Eighteen of these a year join a drone's outrunner motors to the open frames on its arms. From the motor's axis, with x pointing outward along the arm, four M3 bolts hold the part to the frame at (±22, ±19), and the motor stands on it with four M3 x 6 screws on a 25 mm circle at 45 degrees, whose threads in the motor are 5 mm deep; the foot of the shaft and its retaining clip lie in a 9 mm opening under the motor, four air ways for its cooling open in its base at (±13.5, 0) and (0, ±13.5), each 10 mm across the radius and 6 mm along it, and three leads of 2.3 mm side by side come up at x = -28. Thrust reaches 28 N and torque 0.6 N m, with the vibration of a propeller at 8,000 rpm.

Everything here lies in one plane, so the part is a flat blank, laser cut, deburred and anodised. No cutter has to reach its small notch.

I use 2 mm 7075-T6. The M3 x 6 screws then enter the motor by 4 mm and don't reach the end of its 5 mm threads. Strength isn't the limit: half the thrust, 14 N, at the 13 mm along the arm between motor screws and frame bolts gives 0.18 N m, about 6 MPa across the plate's full width.

The outline is 60 x 46 mm, which leaves 2.3 mm of metal outside the frame bolts at the narrowest place. A 10 mm hole in the centre keeps the shaft's clip within reach from below. A notch in the inner edge, 12 mm wide and 8 mm deep, lets the three leads up. The corners are rounded to 2.5 mm.

With the central hole alone, the plate would cover all four of the motor's air ways and shut off its cooling air from below. Four slots of 10 x 6 mm in line with them let it through. They leave 3.6 mm of metal beside the motor screws' holes, and the 24 mm that remains across the centre sees only about 11 MPa.

CAD program (CadQuery, mm):

```python
"""Motor plate."""

import math
import cadquery as cq

M3_CLEAR = 3.4
PLATE_T = 2
MOUNT_W = 46
MOUNT_HALF = 30
MOUNT_BOLT_X, MOUNT_BOLT_Y = 22, 19
MOTOR_PCD = 25


def polar(radius, angle):
    return radius * math.cos(math.radians(angle)), radius * math.sin(math.radians(angle))


def corners(x, y):
    return [(-x, -y), (x, -y), (x, y), (-x, y)]


MOUNT_BOLTS = corners(MOUNT_BOLT_X, MOUNT_BOLT_Y)
MOTOR_SCREWS = [polar(MOTOR_PCD / 2, 45 + 90 * k) for k in range(4)]

plate = (
    cq.Workplane("XY")
    .rect(2 * MOUNT_HALF, MOUNT_W)
    .extrude(PLATE_T)
    .faces(">Z")
    .workplane(origin=(0, 0, 0))
    .moveTo(-MOUNT_HALF, 0)
    .rect(16, 12)  # way for the phase leads
    .cutThruAll()
    .edges("|Z")
    .fillet(2.5)
    .faces(">Z")
    .workplane(origin=(0, 0, 0))
    .hole(2 * 5)
    .polarArray(13.5, 0, 360, 4)
    .slot2D(10, 6, 90)  # in line with the motor's air ways
    .cutThruAll()
    .pushPoints(MOUNT_BOLTS + MOTOR_SCREWS)
    .hole(M3_CLEAR)
)

result = plate
```
